Twelve coils of a three-phase motor have one end each that must meet in a common star point. Datum: the motor's axis, with the first tooth at 0°. Angles and sides are as seen from the shaft end, which lies below the ring.

- Coil ends: twisted wire, 1.4 across, parallel to the axis. For each tooth one lies 45.5 out along the tooth's centre line and 7.5 to its clockwise side; teeth repeat every 30°.
- Twelve more ends, at the same place on the other side of each tooth, belong to the phases and must stay well clear.
- The ring rests on twelve plastic cheeks at radius 52.8 to 54.6. The end turns lie 2 mm below it.
- The housing's bore is 120.
- Neighbouring coils belong to different phases; each carries 2.5 A, and 11 A in peaks.
- Soldered, then potted in epoxy; 4,000 a year.

Any three neighbouring coils are one of each phase, so their currents cancel and no arc of the ring carries more than one coil's current. A band 5 wide and 1 thick is ample: 11 A on 5 mm² is 2.2 A/mm² at the peak.

Copper strip conducts and solders well, and one stroke of a compound die makes the whole ring flat, with all twelve eyes in place. Tumbling takes off the burrs.

The band runs from 103 to 113, which sets it on the cheeks and leaves 3.5 mm to the housing. Twelve lugs, 4.6 wide, reach inward from it to the coil ends. Each has a 1.5 hole, so the 1.4 wire drops in and the gap fills with solder. The phase ends stand 46.1 from the axis, so the potting fills 4.7 mm between them and the band, and about 6 mm between them and the lugs.

Turned over, or turned 11.3° clockwise with the right face up, a plain ring drops just as well over the phase ends and shorts the three phases. So a punch in the die coins a dot, 2 across and 0.2 deep, into the middle of the band's upper face, on a tooth's centre line. The band keeps 4.6 mm² there, which makes 2.4 A/mm² at the peak. Before anything is laid on the ring or soldered to it, the dot must be in sight and in line with the middle of a tooth: on the phase ends, it lies underneath or 10.6 mm to one side.

The model, in CadQuery:

```python
"""Star ring; z = 0 is its upper face, and z points down to the cheeks and the shaft end."""

import cadquery as cq

TEETH = 12
TAIL_AT = 45.5
TAIL_SIDE = 7.5
RING_BORE, RING_D, RING_T, RING_LUG_W, TAIL_HOLE = 103, 113, 1, 4.6, 1.5
DOT_D, DOT_DEPTH = 2, 0.2
lugs = TEETH
side = -1

reach = (RING_BORE + RING_D) / 4
ring = cq.Workplane("XY").circle(RING_D / 2).circle(RING_BORE / 2).extrude(RING_T)
lug = (
    cq.Workplane("XY")
    .pushPoints([((TAIL_AT + reach - 1) / 2, side * TAIL_SIDE)])
    .slot2D(reach - 1 - TAIL_AT + RING_LUG_W, RING_LUG_W)
    .pushPoints([(TAIL_AT, side * TAIL_SIDE)])
    .circle(TAIL_HOLE / 2)
    .extrude(RING_T)
)
for i in range(lugs):
    ring = ring.union(lug.rotate((0, 0, 0), (0, 0, 1), i * 360 / lugs))

# Dot coined into the upper face, on the first tooth's centre line: it shows a ring that is turned over or turned round
dot = cq.Workplane("XY").center(reach, 0).circle(DOT_D / 2).extrude(DOT_DEPTH, both=True)

result = ring.cut(dot)
```
